Held 2.5 mm down by a fingernail, this slider frees a pipette's correction ring; released, it locks the ring again. At rest, in mm, with heights from the handle's foot and depths behind its axis:

- Frame track: face at depth 9.3, sides 10.52 apart, floor at height 21.
- Bezel: back face at depth 10.8, opening 8.3 wide from 25.5 to 36.
- Ring: teeth at 6° pitch, root radius 8.1, tip radius 8.95, heights 35.5 to 38, lower ends pointed. It may stop between teeth, and carries up to 100 N·mm.
- Spring: 2.2 across, at depth 8.25, top at 28, in a pocket 2.45 wide that is open towards the slider. Above 28.1 the pocket narrows to a slot 1.45 wide, which ends at 29.5. It pushes up with 1.5 N, and 3.3 N when held down.
- Cover: inner face at depth 11.9; legs 4.95 either side, 30.8 to 33.4.
- Removable seal: fills the opening up to 28.7, notched R1.3 about height 29.3. It must block the slider.

20,000 a year, autoclaved at 121 °C.

The slider must hold a finely toothed ring, yet move under a fingernail. PPSU is tough enough for small teeth and withstands repeated steam; it is injection moulded.

The body is a plate 10.4 mm wide and 1.3 mm thick, with 0.1 mm of play to the track and 0.1 mm to the bezel. Between heights 30.5 and 36.2 mm it is waisted to 8.8 mm, because the full width would strike the cover's legs.

Three teeth point upward and reach in to radius 8.25 mm. They share 100/8.6 = 12 N. Moving down 2.5 mm brings their points 0.3 mm below the ring's teeth, just as the plate lands on the track's floor. Pointed ends let them find the nearest gap on the way back.

A bar at the top of the opening meets its edge and sets the rest position. The nail ledge starts at height 28.8 mm, 0.1 mm above the seal, so the seal blocks it. At its lower edge a round pip reaches into the seal's notch. A 1.2 mm tab reaches through the slot onto the spring.

CAD program (FreeCAD, mm):

```python
"""Offset slider."""

import math
import FreeCAD as App
import Part
from FreeCAD import Vector

CLICKS = 60
CLICK = 360 / CLICKS
BEZEL_SEAT = 10.8
HATCH_W = 8.3
HATCH_TOP = 36
RELEASE = 2.5
PIP_H = 29.3
PIP_R = 1.2
HOOK_H = 30.8
HOOK_W = 2.6
WING_X, WING_H, TRACK_Y, RELEASE_Y, RELEASE_H = 5.2, 23.5, 9.3, 8.25, 19  # the offset slider's track and spring
SCALE_R = 9
OFFSET_DRUM = HATCH_TOP + 2
POINT_W, POINT_L = 0.45, 0.7  # half width and length of the point on teeth that slide into mesh
SPRINGS = {  # wire, outside, active coils, free length, fitted length
    "slider": (0.3, 2.2, 14, 11, 9)}


def prism(points, direction):
    """A closed outline through the points, extruded."""
    return Part.Face(Part.makePolygon(points + points[:1])).extrude(direction)


def upright(y, depth, *points):
    """A plate from y to y + depth, through (x, z) or (x, z, corner radius)."""
    plate = prism([Vector(p[0], y, p[1]) for p in points], Vector(0, depth, 0))
    for u, v, radius in (p for p in points if len(p) == 3):
        corner = [e for e in plate.Edges
                  if abs(e.CenterOfMass.x - u) < 0.01 and abs(e.CenterOfMass.z - v) < 0.01]
        plate = plate.makeFillet(radius, corner)
    return plate


def pointed_teeth(flank, point, end, angles):
    """Teeth of (radius, half thickness) between two heights, pointed at the first, so that they find the gaps of their mates."""
    w, shoulder = POINT_W, point + math.copysign(POINT_L, end - point)
    section = [(r, -t) for r, t in flank] + flank[::-1]
    tooth = prism([Vector(r, t, end) for r, t in section], Vector(0, 0, point - end))
    arrow = [(0, point), (w, shoulder), (w, end), (-w, end), (-w, shoulder)]
    tooth = tooth.common(prism([Vector(flank[0][0] - 2, y, z) for y, z in arrow], Vector(4, 0, 0)))
    return [tooth.rotated(Vector(0, 0, 0), Vector(0, 0, 1), angle) for angle in angles]


def catch(tip, toward, point, end):
    """Three teeth that reach in to a radius, and slide between a wheel's teeth with their pointed ends first."""
    return pointed_teeth([(tip, 0.11), (tip + 1.25, 0.41)], point, end, [toward + k * CLICK for k in (-1, 0, 1)])


# Held down, it frees the offset ring. Its wings run between the frame's track and the bezel
x, low, face, top = HATCH_W / 2 - 0.1, PIP_H - 0.5, BEZEL_SEAT - 0.1, OFFSET_DRUM - 0.3
waist, below, above = HATCH_W / 2 + 0.25, HOOK_H - 0.3, HOOK_H + HOOK_W + RELEASE + 0.3
side = [(WING_X, WING_H, 1.2), (WING_X, below), (waist, below), (waist, above), (WING_X, above), (WING_X, top)]
slider = upright(face, TRACK_Y + 0.1 - face, *side, *[(-u, *rest) for u, *rest in side[::-1]])
bar = Part.makeBox(2 * x, 1.1, 1.3, Vector(-x, face, HATCH_TOP - 1.3))
ledge = upright(face, 0.9, (-x, low, 1.5), (x, low, 1.5), (x, low + 2), (-x, low + 2))  # ledge for a nail
pip = Part.makeCylinder(PIP_R, 1.1, Vector(0, face, PIP_H), Vector(0, 1, 0))
tab = Part.makeBox(1.2, 2.6, 1.3, Vector(-0.6, RELEASE_Y + 0.3 - 1.3, RELEASE_H + SPRINGS["slider"][4]))  # tab on the spring
teeth = catch(SCALE_R - 0.75, 90, top, top - 2)

result = slider.multiFuse([bar, ledge, pip, tab] + teeth).removeSplitter()
Part.show(result)
```
